When a robot's lift rises 60 mm, fingers must not find a slot between it and the body. An upper skirt, 28 high with a 1.6 top, rises with the lift, but fully up its rim is 16 mm above the body's front edge and 11 above the rear one. This part closes the rest, on 500 robots a year. Seen from above, from the lift's axis, the body's opening is a circle of radius 235 with a nose through (150, ±169) and (312, ±39); the skirt's inner face lies 5.4 inside it and leans out 1 degree downward. The lift's frame fills the middle to radius 206, with a nose of its own through (176, ±133) and (299.5, ±35). Four 8 mm pins with 14 mm heads hang from the skirt at radius 217, 55 and 125 degrees to each side of the nose's middle, and allow 22 of drop. When the lift is down, four rubber rests, 10 mm across, stand level with the skirt's rim at (180, ±141) and (-156, ±167). No power or spring is available.

Gravity is the only drive, so this is a second, loose skirt inside the first. As the lift rises it stays on its rests until the pins' heads pick it up. Fully up, it hangs 22 lower than the upper skirt and reaches 6 mm below the front edge and 11 below the rear one.

It is vacuum formed from 2 mm ABS, which draws to about 1.5 in the wall. The wall leans 1 degree, for release from the tool and to match the skirt, with 1 mm between them. At 25 high it leaves 1.4 mm under the skirt's top when both are down.

A flange turns inward at the top and is trimmed 1 mm outside the frame's outline. It has four holes of 9.5: loose enough on 8 mm pins not to jam, and 4.5 smaller than the heads that carry it.

The part in CadQuery (millimetres):

```python
"""Drop apron. Stays on its rests until the heads of four pins pick it up; nothing but its weight takes it down again."""

import math
import cadquery as cq

OPENING_R, OPENING_NOSE = 235, [(150, 169), (312, 39)]  # the lift rises through it
OPENING_FILLET = 20
STROKE = 60
LEVER_L = 60
ROCK = math.degrees(math.asin(STROKE / 2 / LEVER_L))  # to each side of the middle
SHAFT_XS = (206, -85)
FRAME_R = 206
MODULE = 3
RING_TEETH = 150
PINION_TEETH = 25
PINION_X = MODULE * (RING_TEETH + PINION_TEETH) / 2
PAN_T, PAN_FLOOR_T = 1.5, 1.6  # what is left of a sheet of 2
PAN_R = 229.6
PAN_DRAFT = 1
APRON_GAP = 1
DROP_H = 25
APRON_PIN_R = 217
APRON_PIN_ANGLES = (55, 125, 235, 305)
APRON_HOLE_D = 9.5


def polar(radius, degrees):
    return radius * math.cos(math.radians(degrees)), radius * math.sin(math.radians(degrees))


def both(points):
    """Points of the left half, then their mirror images in return."""
    return [*points, *[(x, -y) for x, y in reversed(points)]]


LIFT_ANGLE = 180 + ROCK
LUG_PIN_XS = [x + polar(LEVER_L, LIFT_ANGLE)[0] for x in SHAFT_XS]


def lift_opening(plane, inset=0.0):
    """A circle with a nose towards +x, all corners rounded."""
    (x1, y1), (x2, y2) = OPENING_NOSE
    flank = math.degrees(math.atan2(x2 - x1, y1 - y2))  # direction square to the flank of the nose
    nx, ny = polar(1, flank)
    distance = x1 * nx + y1 * ny  # of the flank from the centre

    # centres of the roundings at the tip and at the root of the nose
    tip_x = x2 - OPENING_FILLET
    tip_y = (distance - OPENING_FILLET - tip_x * nx) / ny
    root_r = OPENING_R + OPENING_FILLET
    root_angle = flank - math.degrees(math.acos((distance + OPENING_FILLET) / root_r))
    root_x, root_y = polar(root_r, root_angle)

    tip_r, hollow_r = OPENING_FILLET - inset, OPENING_FILLET + inset
    front = (x2 - inset, tip_y)
    flank_tip = (tip_x + tip_r * nx, tip_y + tip_r * ny)
    flank_root = (root_x - hollow_r * nx, root_y - hollow_r * ny)
    rim = polar(OPENING_R - inset, root_angle)
    return (
        cq.Workplane(plane)
        .moveTo(front[0], -front[1])
        .lineTo(*front)
        .tangentArcPoint(flank_tip, relative=False)
        .lineTo(*flank_root)
        .tangentArcPoint(rim, relative=False)
        .threePointArc((inset - OPENING_R, 0), (rim[0], -rim[1]))
        .tangentArcPoint((flank_root[0], -flank_root[1]), relative=False)
        .lineTo(flank_tip[0], -flank_tip[1])
        .tangentArcPoint((front[0], -front[1]), relative=False)
        .close()
    )


APRON_PINS = [polar(APRON_PIN_R, angle) for angle in APRON_PIN_ANGLES]


def pan_room(grow, high, inset=0.0):
    """What lies inside the inner face (0) or the outer face (PAN_T) of an apron."""
    floor = 0 if grow else PAN_FLOOR_T
    return (
        lift_opening(cq.Plane((0, 0, floor)), OPENING_R - PAN_R - grow + inset)
        .extrude(high - floor, taper=-PAN_DRAFT)
        .faces("<Z")
        .edges()
        .fillet(3 + grow)
    )


def apron_opening(high, gap=1):
    """The plan of the frame with a gap around it."""
    x1, y1 = PINION_X + 37, 35
    x2, y2 = LUG_PIN_XS[0] + 22, 133
    flank = math.atan2(x1 - x2, y2 - y1)  # direction square to the flank of the nose
    corners = [
        (x1 + gap, y1 + gap * math.tan(flank / 2)),
        (x2 + gap * math.tan(math.pi / 4 - flank / 2), y2 + gap),
        (130, y2 + gap),
    ]
    nose = cq.Workplane("XY").polyline(both(corners)).close().extrude(high)
    for (x, _), radius in zip(corners, (12, 8)):
        nose = nose.edges("|Z").filter(lambda e: abs(e.Center().x - x) < 0.01).fillet(radius + gap)
    return cq.Workplane("XY").circle(FRAME_R + gap).extrude(high).union(nose)


def make_apron(high, hole_d, inset=0.0):
    """Drawn upside down."""
    holes = cq.Workplane("XY").pushPoints(APRON_PINS).circle(hole_d / 2).extrude(2 * PAN_FLOOR_T)
    return (
        pan_room(PAN_T, high, inset)
        .cut(pan_room(0, high + 1, inset))
        .cut(apron_opening(2 * PAN_FLOOR_T))
        .cut(holes)
    )


DROP_APRON = (DROP_H, APRON_HOLE_D, PAN_T + APRON_GAP)

result = make_apron(*DROP_APRON)
```
